Under a walker's table hangs a level bar that carries two camera arms. This post joins it to the table's cross tube. One per walker, 5 a year, indoors.

Take the bar's top face as datum, at the midpoint between its two screws. These are M6, 20 mm apart along the direction of travel, come from below and reach 13 mm above the bar. The bar is 30 mm wide.

The cross tube's flat underside is 48.4 mm above that midpoint and rises 5° toward the front. It is 44 mm long in the direction of travel, centred over the screws.

Bar, arms and cameras weigh about 2 kg, with their centre 240 mm ahead of the post. Allow for a 2 g knock on top of their weight. The bar must come off for service; the post need not.

In a knock, 2 kg at 3 g in all, 240 mm ahead, makes about 14 N m. The post's length in the direction of travel resists it. At 40 mm the front screw sits 30 mm from the rear edge and takes 14 N m ÷ 30 mm = 470 N, little for M6. The same 40 mm leaves 2 mm of the tube's flat at each end for the weld.

Flat bar of 40 × 20 mm in S235 needs no shaping beyond two saw cuts: one square, and one at 5° to match the tube. The post is 50.2 mm high in front and 46.7 mm behind, so it hangs plumb and the bar stays level.

The upper end is welded to the tube. The lower end has two M6 holes, 17 mm deep, which leaves the screws 4 mm to spare.

The model, in CadQuery:

```python
"""Bar post."""

import math
import cadquery as cq

TABLE_Z = 1040
TABLE_PITCH = 5
CROSS = (50, 20, 2)
CROSS_W = -32
BAR = (30, 10)
BAR_Z = 946
BAR_POST, BAR_POST_Y, BAR_SCREWS = (20, 40), -75, (-65, -85)


def cos(a):
    return math.cos(math.radians(a))


def tan(a):
    return math.tan(math.radians(a))


BAR_TOP = BAR_Z + BAR[1]

POST_L = TABLE_Z + (CROSS_W - CROSS[1] / 2) / cos(TABLE_PITCH) - BAR_POST_Y * tan(TABLE_PITCH) - BAR_TOP


def make_bar_post():
    """Stands plumb under the pitched cross tube; x runs forward"""
    w, t = BAR_POST[1] / 2, BAR_POST[0] / 2
    post = (
        cq.Workplane("XZ")
        .polyline([(-w, 0), (w, 0), (w, POST_L + w * tan(TABLE_PITCH)), (-w, POST_L - w * tan(TABLE_PITCH))])
        .close()
        .extrude(t, both=True)
    )
    screws = (
        cq.Workplane("XY")
        .pushPoints([(BAR_POST_Y - y, 0) for y in BAR_SCREWS])
        .circle(6 / 2)
        .extrude(17)
    )
    return post.cut(screws)


result = make_bar_post()
```
